This part is the bottom of a laboratory cabinet and ties its two steel side walls together. Measure x from the cabinet's left face, y from its front, z from the ground.

The walls' inner faces are at x 1.5 and 628.5; their front posts fill the first 40 mm from each side, y 22 to 42. Their rear posts are flat flanges, also 40 mm wide, with their outer face at y 593.5. Two 25 mm square tubes cross beneath at y 170 and 350. Castors 75 high stand at x 55 and 575, y 85 and 535, with 6.6 holes on a 46 square.

On top stand a 26 kg pump on M6 studs, 300 × 176 about (308, 132), and two transformers with M6 fixings: 125 × 100 about (520, 435), and 110 × 70 about (115, 435). A door stay needs an M5 screw at (210, 36).

The door ends at z 78. Hide the castors below it, down to z 10. The machine weighs up to 220 kg. Water may drip. 100 a year.

The floor has to join the walls, take the castors' push and hold everything that stands on it. I cut and fold it from 3.04 mm DC01 steel, which can be welded to the walls and tubes, and powder-coat it against drips.

The thickness comes from the threads. M6 has a pitch of 1 mm, so 3.04 mm gives three turns. That is enough here, because the weights press on the plate and the screws mainly keep things in place. With 28 M6 threads and one M5 in the plate itself, nobody has to hold nuts underneath.

The front and rear edges fold down 68 mm, to z 10. The front one is the plinth that hides the castors, and both stiffen the plate over 547 mm. They stop 1.5 mm short of the posts. Behind the front posts the plate widens to 627 mm, so that it meets both walls for welding.

The model, in FreeCAD:

```python
"""Floor. Its front flange is the plinth between the posts."""

import FreeCAD as App
import Part
from FreeCAD import Vector

SHEET = 1.52
HEAVY_SHEET = 3.04
BASE_WIDTH = 630
DEPTH = 595
PLINTH_Z = 10
FLOOR_Z = 78
UNDER_FLOOR = FLOOR_Z - HEAVY_SHEET
BACK_Y = DEPTH - SHEET
POST_WIDTH, POST_Y, POST_LIP = 40, 22, 20
AXIS_X = 318
CASTORS = [(x, y) for y in (85, 535) for x in (55, BASE_WIDTH - 55)]
CASTOR_HOLES = 46
DOOR_STAY_GUIDE = Vector(210, 36, 0)
PUMP_Y = 132
PUMP_FOOT_GRID = (300, 176)
PUMP_FOOT_SHIFT = -10
SOURCE_TRANSFORMER, GLOW_TRANSFORMER = (520, 435), (115, 435)
CORE_BOLTS, GLOW_BOLTS = (125, 100), (110, 70)


def corners(dx, dy, about=(0, 0)):
    """The four points of a rectangular hole pattern."""
    return [Vector(about[0] + i * dx / 2, about[1] + j * dy / 2, 0) for j in (-1, 1) for i in (-1, 1)]


def holes(d, depth, spots):
    return [Part.makeCylinder(d / 2, depth, spot) for spot in spots]


def block(x0, x1, y0, y1, z0, z1):
    return Part.makeBox(x1 - x0, y1 - y0, z1 - z0, Vector(x0, y0, z0))


def rounded_block(x0, x1, y0, y1, z0, z1, r):
    """A block whose two top edges along X are rounded by r."""
    box = block(x0, x1, y0, y1, z0, z1)
    edges = [
        e for e in box.Edges
        if abs(e.CenterOfMass.z - z1) < 0.01 and abs(e.CenterOfMass.x - (x0 + x1) / 2) < 0.01
    ]
    return box.makeFillet(r, edges)


CASTOR_SCREWS = [spot for castor in CASTORS for spot in corners(CASTOR_HOLES, CASTOR_HOLES, castor)]
PUMP_FEET = corners(*PUMP_FOOT_GRID, (AXIS_X + PUMP_FOOT_SHIFT, PUMP_Y))

# Folded sheet, bent to an inside radius of one thickness
start, end = POST_WIDTH + 1.5, BASE_WIDTH - POST_WIDTH - 1.5
outside = rounded_block(start, end, POST_Y, BACK_Y, PLINTH_Z, FLOOR_Z, 2 * HEAVY_SHEET)
inside = rounded_block(start, end, POST_Y + HEAVY_SHEET, BACK_Y - HEAVY_SHEET, PLINTH_Z, UNDER_FLOOR, HEAVY_SHEET)
piece = outside.cut(inside)

piece = piece.fuse(block(SHEET, BASE_WIDTH - SHEET, POST_Y + POST_LIP, BACK_Y - 10, UNDER_FLOOR, FLOOR_Z)).removeSplitter()

fixings = CASTOR_SCREWS + PUMP_FEET + corners(*CORE_BOLTS, about=SOURCE_TRANSFORMER) + corners(*GLOW_BOLTS, about=GLOW_TRANSFORMER)
cutters = holes(6, HEAVY_SHEET, [Vector(spot.x, spot.y, UNDER_FLOOR) for spot in fixings])  # M6
cutters += holes(5, HEAVY_SHEET, [DOOR_STAY_GUIDE + Vector(0, 0, UNDER_FLOOR)])  # M5

result = piece.cut(Part.makeCompound(cutters))
Part.show(result)
```
